Each robot has four identical turning joints in its arms, two above the elbows and two at the wrists; that makes 120 of these bearing holders a year.

The holder stands on a plate, which is the datum. The plate is 3 mm thick, in one place aluminium and in the other nylon with an added 0.5 mm washer. It has a 23.5 mm hole and three screw holes on a 33 mm circle for M3 × 10 screws, which come from the plate's far side. In the nylon frame the holder is also glued into a 40.3 mm socket.

It takes two 6803 bearings (17 × 26 × 5) with loose spacers between them. The spindle's shoulder is 20 mm in diameter, and its flange turns 23 mm from the plate. The worst load is a bending moment of 3.8 N m from a level arm. Bearings should go in by hand, and must be exactly in line.

Exact alignment is easiest when both bearings share one bore cut in one setting, so this is a turned ring of 6061-T6. The 26 mm bore is 20 mm deep and open towards the plate; bearings and spacers slide in from there.

At the far end a 2 mm lip, 23.5 mm inside, stops the outer ring. It clears the spindle's 20 mm shoulder. The plate, with the same opening, closes the other end, so no circlip is needed. The total length of 22 mm leaves 1 mm to the turning flange.

The bearings' middles are 15 mm apart. A moment of 3.8 N m loads each with 253 N, or 2 MPa on its seat.

The outside is 40 mm, which fits the socket with 0.3 mm for glue. The wall is 7 mm, and the three M3 threads run in its middle with 2 mm on either side. They are 9 mm deep, for screws that enter 6.5 to 7 mm.

The model, in CadQuery:

```python
"""Roll housing."""

import cadquery as cq

BEARINGS = {6803: (17, 26, 5)}

# upper arms and wrists
bearing, outside, length, pcd, screws, screw = 6803, 40, 22, 33, 3, 3
LIP = 2
BLIND = 9

# Hole of the plate and of the lip, which touch the outer rings only.
bearing_d = BEARINGS[bearing][1]
retainer_d = bearing_d - 2.5

# The outer rings slide into an H7 bore, and are clamped between lip, spacer and plate.
housing = (
    cq.Workplane("XY")
    .circle(outside / 2)
    .extrude(length)
    .faces("<Z")
    .workplane()
    .cboreHole(retainer_d, bearing_d, length - LIP)
)

# free edges chamfered
housing = housing.edges("<Z or >Z").chamfer(0.5)
r, z = retainer_d / 2 + 0.2, length - LIP
housing = housing.edges(
    cq.selectors.BoxSelector((-r, -r, z - 0.1), (r, r, z + 0.1), boundingbox=True)
).chamfer(0.3)

housing = (
    housing.faces("<Z")
    .workplane(origin=(0, 0, 0))
    .polarArray(pcd / 2, 180 / screws, 360, screws)
    .hole(screw, BLIND)
)

result = housing
```
